A tile cutter snaps tiles with a two-winged metal foot that presses on both sides of the score. Each wing needs a soft sole.

Datum: the score line, and the foot's hinge axis, which crosses it.

- The wing's underside is flat but for six cored pockets, each up to 10 x 16 mm. It runs from 12 to 57 mm out from the score line. Near the root it reaches from 18 mm behind the hinge to 23 mm ahead; at the tip, from 11.5 mm behind to 19.5 mm ahead.
- The two wings mirror each other.
- Load: 700 N per wing, on glazed tile that must not be scratched.
- Strips only 20 mm wide must still be pressed.
- While the wheel scores, the foot is tipped back by about 70° and drags on its front edge. Metal must not touch the tile then.
- Glued on; 40,000 a year.

What drags on glaze and presses it has to be rubber, and a flat sole can be cut from sheet: 4 mm EPDM on a steel-rule die. Both faces are plain, so the same piece, turned over, fits the other wing. One die makes both.

The inner edge lies 13 mm from the score, which leaves 7 mm of pad on a 20 mm strip. The outer edge is at 56.5 mm, just inside the wing's tip, so that wide tiles are pressed far out.

In front the pad stands about 1 mm ahead of the metal. When the foot is tipped back, this edge touches the tile first and carries the foot.

The pad covers about 1,520 mm², but the wing's six pockets and the overhang in front leave only about 810 mm² of metal behind it. There 700 N is about 0.86 MPa; spread evenly over the whole pad it would be 0.46 MPa. The outer corners are rounded to 9 mm to follow the wing, and the inner ones to 2 and 3 mm.

The part in OpenSCAD (millimetres):

```openscad
// Breaker pad.

$fn = 96;

FOOT_PAD = [[-15.5, 13, 2], [24.5, 13, 3], [20.5, 56.5, 9], [-11, 56.5, 9]];  // it stands 1 ahead of the toe, and trails on the tile
FOOT_PAD_T = 4;

function unit(v) = v / norm(v);

// a third number rounds that corner
module rounded_polygon(corners) {
    n = len(corners);
    points = [for (c = corners) [c[0], c[1]]];
    hull()
        for (i = [0 : n - 1]) {
            radius = corners[i][2];
            to_last = unit(points[(i + n - 1) % n] - points[i]);
            to_next = unit(points[(i + 1) % n] - points[i]);
            half_sine = sqrt((1 - to_last * to_next) / 2);
            translate(points[i] + unit(to_last + to_next) * radius / half_sine)
                circle(r = radius);
        }
}

module pad() {
    linear_extrude(height = FOOT_PAD_T, center = true)
        rounded_polygon(FOOT_PAD);
}

pad();
```
